This pin joins a hydraulic ram to the upper link of a subsea arm. The link has two aluminium sides, each 20 mm thick and 80 mm apart, with reamed 25 mm holes. Between them lies the ram's eye, which bears on the pin through two bronze bushes 22.8 mm long. Their middles are 28.4 mm from the centre. At full pressure the ram pushes with 40.6 kN, and the eye turns slowly on the pin as the arm moves. The pin must come out with hand tools on a ship's deck, after months in sea water. Two arms on each of 12 vehicles make 24 a year.

Bending settles this pin. Each bush passes 20.3 kN to a side plate 21.6 mm further out, which is 438 N·m. On a 24.95 mm shank that makes 288 MPa, while shear is only 42 MPa. Annealed 316 yields at about 205 MPa, so the bar must be ordered strain-hardened, with a proof strength of at least 350 MPa. The margin is thin, and the certificate matters.

The shank is 0.05 mm under the reamed holes, so it slides out. It is 120 mm long, the full width of the link. A 35 mm head, 6 mm thick, stops it on one side. On the other an M16 thread takes a washer and lock nut, with 3 mm to spare. The thread begins outside the side plate, so the load never reaches it. The pin is turned from bar, milled on its head and passivated.

The pin must come out with hand tools, and a plain round head would fail that need: once the lock nut is slack, its locking ring drags the pin round and the nut won't unscrew. So the head has two milled flats, 30 mm across, for a spanner; they still leave it 2.5 mm wider than the hole on each side.

CAD program (build123d, mm):

```python
"""Ram pin."""

from collections import namedtuple
from itertools import groupby
from build123d import *

UP = (Align.CENTER, Align.CENTER, Align.MIN)
NUT = {8: (13, 6.8, 9.2), 10: (16, 8.4, 11.4), 12: (18, 10.8, 14.4), 16: (24, 14.8, 19.6), 20: (30, 18, 24)}  # ISO 7040: flats, hexagon, height
WASHER = {10: (10.5, 20, 2), 12: (13, 24, 2.5), 16: (17, 30, 3)}  # ISO 7089


def eased(section, size=0.5):
    """A lathe section, (r, z) anticlockwise, with a lead-in chamfer on each square outer corner. (r, z, R) is reached by an arc."""
    out = []
    for a, b, c in zip(section[-1:] + section[:-1], section, section[1:] + section[:1]):
        u, v = Vector(b[0] - a[0], b[1] - a[1]), Vector(c[0] - b[0], c[1] - b[1])
        square = len(b) == len(c) == 2 and abs(u.dot(v)) < 1e-9 and u.cross(v).Z > 0
        if square and b[0] > 0 and min(u.length, v.length) > 2.5 * size:
            out += [(b[0] + w.X * size, b[1] + w.Y * size) for w in (-u.normalized(), v.normalized())]
        else:
            out.append(b)
    return out


PIN_D = 25
UPPER_T = 20
UPPER_GAP = 80


def lathe_section(points):
    with BuildSketch(Plane.XZ) as section:
        with BuildLine():
            for a, b in zip(points, points[1:] + points[:1]):
                RadiusArc(a[:2], b[:2], -b[2]) if len(b) == 3 else Line(a[:2], b)
        make_face()
    return section.sketch


def drill(bores):
    """Drills, taps and countersinks the open part."""
    for size, alike in groupby(bores, lambda bore: bore[2:]):
        d, depth, pitch, blind, sink = size
        with Locations(*[Plane(bore.at, z_dir=bore.along) for bore in alike]):
            Cylinder(d / 2, depth, align=UP, mode=Mode.SUBTRACT)
            if blind and pitch:
                Cylinder((d - pitch) / 2, depth + 2 * pitch, align=UP, mode=Mode.SUBTRACT)
            if sink:
                Cone(sink / 2, 0, sink / 2, align=UP, mode=Mode.SUBTRACT)


Pin = namedtuple("Pin", "d span thread through", defaults=(0,))  # through: a plate that its threaded end passes
RAM_PIN = Pin(PIN_D, UPPER_GAP + 2 * UPPER_T, 16)
HEAD_FLATS = 30  # across the head: a spanner holds the pin while its lock nut is turned


def pin_end(pin):
    return pin.span + pin.through + WASHER[pin.thread][2] + NUT[pin.thread][2] + 3


def pin_section(pin):
    """Head under z = 0, a shank 0.05 under its holes, and a thread for the lock nut."""
    shank, head = pin.d / 2 - 0.025, pin.d / 2 + 5
    return eased([(0, -6), (head, -6), (head, 0), (shank, 0), (shank, pin.span), (pin.thread / 2, pin.span), (pin.thread / 2, pin_end(pin)), (0, pin_end(pin))])


section = pin_section(RAM_PIN)
bores = ()

with BuildPart() as piece:
    revolve(lathe_section(section), Axis.Z)
    drill(bores)
    with Locations(*[(s * (HEAD_FLATS + PIN_D) / 2, 0, -3) for s in (1, -1)]):  # the flats; the cutter passes clear of the shank
        Box(PIN_D, 2 * PIN_D, 8, mode=Mode.SUBTRACT)

result = piece.part
```
